A cast switch pole stands on a sheet metal hood. Under the hood this part takes the pole's screws and passes their pull to a welded steel frame. Positions count from the pole's axis.

- Screws: four M10 from below with 20 mm washers, at 47.5 mm left and right, 42.5 mm to the front, and at 31 mm left and right, 54 mm to the rear.
- Frame: two upright steel cheeks, 7.94 mm thick, inner faces 22 mm to front and rear, reaching up to the hood. Each has a tenon, 16 mm long, centred 40 mm to the right. More than 23 mm to the right they may be notched from above.
- Between the cheeks, everything left of +23 mm stays open: a crank and a rod work there, up to 1 mm below the hood.
- A short circuit pulls a front screw with 2.1 kN, a rear one with 1.85 kN. The contacts are closed then, and their spring lifts the pole with another 2,440 N, about 610 N a screw.
- 1,500 a year.

The crank needs the middle and left, so the plate is a C: a pad outside each cheek, joined by one bridge on the right. The bridge begins 24 mm from the axis, 1 mm clear of that room, and is 35.5 mm wide. It crosses the cheeks in notches, and so ties both pads together before and after welding.

Two slots, 16.2 x 8.14 mm, drop over the cheeks' tenons with 0.2 mm of play. They place the four 11 mm screw holes without a welding jig for each pole.

The rear screws decide the thickness. One pulls with 1,850 + 610 = 2,460 N, 24 mm outside the cheek, which makes 59 N m. Spread over about 36 mm of plate 6.35 mm thick, that is 59,000 / 242 = 244 N/mm², about 69% of S355's yield. The pads reach at least 12 mm beyond the screws, enough for the washers.

A flat outline with holes is laser cut; 1,500 a year do not pay for a die. S355 also welds readily to the frame.

The part in OpenSCAD (millimetres):

```openscad
// Pole plate. It is welded across both cheeks. A pole's four screws clamp the hood between it and the pole.

$fn = 96;

PLATE = 6.35;
HEAVY = 7.94;
FRONT_INSERT = [47.5, -42.5];  // the pole goes on one way only
REAR_INSERT = [31, 54];
INSERTS = [for (s = [-1, 1], p = [FRONT_INSERT, REAR_INSERT]) [s * p.x, p.y]];
POLE_SCREW_HOLE = 11;
PAD_W = 38;
PAD_EDGE = 12;
BRIDGE_X = 24;
CHEEK_Y = 22;
CHEEK_OUT = CHEEK_Y + HEAVY;
TENON_X = 40;
TENON_L = 16;
TENON_PLAY = 0.2;
OUTER_R = 8;
INNER_R = 2;
eps = 0.01;

front = FRONT_INSERT.x + PAD_EDGE;
rear = REAR_INSERT.x + PAD_EDGE;
side = CHEEK_OUT + PAD_W;
gap = CHEEK_OUT + TENON_PLAY / 2;

// A pad on the +y side, from x = -left to x = front, the plate's right edge.
module pad(left) {
    hull()
        for (end = [[-left, 1], [front, -1]]) {
            translate([end[0] + end[1] * OUTER_R, side - OUTER_R]) circle(OUTER_R);
            translate([end[0] + end[1] * INNER_R, gap + INNER_R]) circle(INNER_R);
        }
}

module outline() {
    pad(rear);
    mirror([0, 1]) pad(front);
    // The bridge runs into both pads and squares their inner corners.
    translate([BRIDGE_X, -(side - OUTER_R)])
        square([front - BRIDGE_X, 2 * (side - OUTER_R)]);
}

module plate() {
    difference() {
        translate([0, 0, -PLATE]) linear_extrude(PLATE) outline();
        for (p = INSERTS)
            translate([p.x, p.y, -PLATE - eps])
                cylinder(h = PLATE + 2 * eps, d = POLE_SCREW_HOLE);
        for (s = [-1, 1])
            translate([TENON_X, s * (CHEEK_Y + HEAVY / 2), -PLATE / 2])
                cube([TENON_L + TENON_PLAY, HEAVY + TENON_PLAY, PLATE + 2 * eps], center = true);
    }
}

plate();
```
